- Carries butane at 28 mbar, 95 g/h, from a heater's valve to its far left burner jet, with negligible pressure loss.
- Datum: x to the right from the heater's centre, y rearward from the shell's rear edge, z from the ground (mm).
- Valve outlet: face at (160, -32, 667.8), facing right.
- Jet inlet: face at (-78, -30.5, 189), facing down.
- Both are compression ports for 6 mm pipe, 15 deep. Their nuts are 12 long and must slide back clear.
- The burner fills the middle, x = ±130, from z = 206 up. The shell's right wall is at x = 209, its floor at z = 54.
- Three more 6 mm pipes go down the right side at (192, -38), (186, -32) and (186, -38), and turn left at z = 142, 150 and 160. All four are tied together.
- Warm air; no movement in use. 100,000 a year.

With the burner in the way, the route is out to the right wall, down beside the other pipes, across below the jets and up. It takes three right-angle bends, all in almost one plane.

I choose soft copper, 6 × 0.8 mm: it bends easily, and the ports' olives seal on it. The 4.4 mm bore passes the gas at 0.7 m/s, and over the pipe's 0.9 m that costs less than 0.1 mbar of the 28.

The pipe takes the free corner of the bundle, at (192, -32), and crosses at z = 134. That is the lowest level, because it goes farthest and must pass under the other pipes where they turn up; 2 mm remains to the next one.

The bends have a 12 mm radius, twice the diameter. Each end enters its port by 14.5 mm. At the valve 20 mm of straight pipe follows outside the port, and at the jet more than 40, so the nuts can slide back.

CAD program (OpenSCAD, mm):

```openscad
// Left pipe.

$fn = 96;
eps = 0.01;

T_FRAME = 1.2;
AXIS_Y = -32;
CELL = 78;
TUBE_Y = -30.5;
TUBE_Z = 206;
INJECTOR_H = 17;
KNOB_X = 135;
SHELF = 702;
CAP_H = 11;
VALVE_Z = SHELF - T_FRAME - CAP_H;
OUTLET_X = 25;
OUTLET_Z = -22;  // left plaque
PIPE_D = 6;
PIPE_WALL = 0.8;
PIPE_R = 12;
PIPE_IN = 14.5;
BUNDLE = [192, AXIS_Y];  // the pipe runs down the shell's right side
PIPE_Z = 134;  // where it crosses to the burner
INLET = [-CELL, TUBE_Y];
INLETS_Z = TUBE_Z - INJECTOR_H;

z = VALVE_Z + OUTLET_Z;
start = KNOB_X + OUTLET_X - PIPE_IN;
points = [
    [start, AXIS_Y, z],
    [BUNDLE.x, BUNDLE.y, z],
    [BUNDLE.x, BUNDLE.y, PIPE_Z],
    [INLET.x, INLET.y, PIPE_Z],
    [INLET.x, INLET.y, INLETS_Z + PIPE_IN]
];

function unit(v) = v / norm(v);

// straight rod from a to b
module leg(a, b, d) {
    v = b - a;
    translate(a)
        rotate([0, atan2(norm([v.x, v.y]), v.z), atan2(v.y, v.x)])
            cylinder(d = d, h = norm(v));
}

// square bend at corner p, between the legs towards a and b
module elbow(a, p, b, r, d) {
    u = unit(a - p);
    v = unit(b - p);
    w = cross(u, v);
    c = p + r * (u + v);
    multmatrix([
        [u.x, v.x, w.x, c.x],
        [u.y, v.y, w.y, c.y],
        [u.z, v.z, w.z, c.z],
        [0, 0, 0, 1]
    ])
        rotate([0, 0, 180])
            rotate_extrude(angle = 90)
                translate([r, 0])
                    circle(d = d);
}

// solid rod along the path, longer by extra at both ends
module rod(path, r, d, extra = 0) {
    last = len(path) - 1;
    for (i = [0 : last - 1]) {
        v = unit(path[i + 1] - path[i]);
        leg(path[i] + v * (i == 0 ? -extra : r - eps),
            path[i + 1] - v * (i == last - 1 ? -extra : r - eps),
            d);
    }
    for (i = [1 : last - 1])
        elbow(path[i - 1], path[i], path[i + 1], r, d);
}

difference() {
    rod(points, PIPE_R, PIPE_D);
    rod(points, PIPE_R, PIPE_D - 2 * PIPE_WALL, extra = 1);
}
```
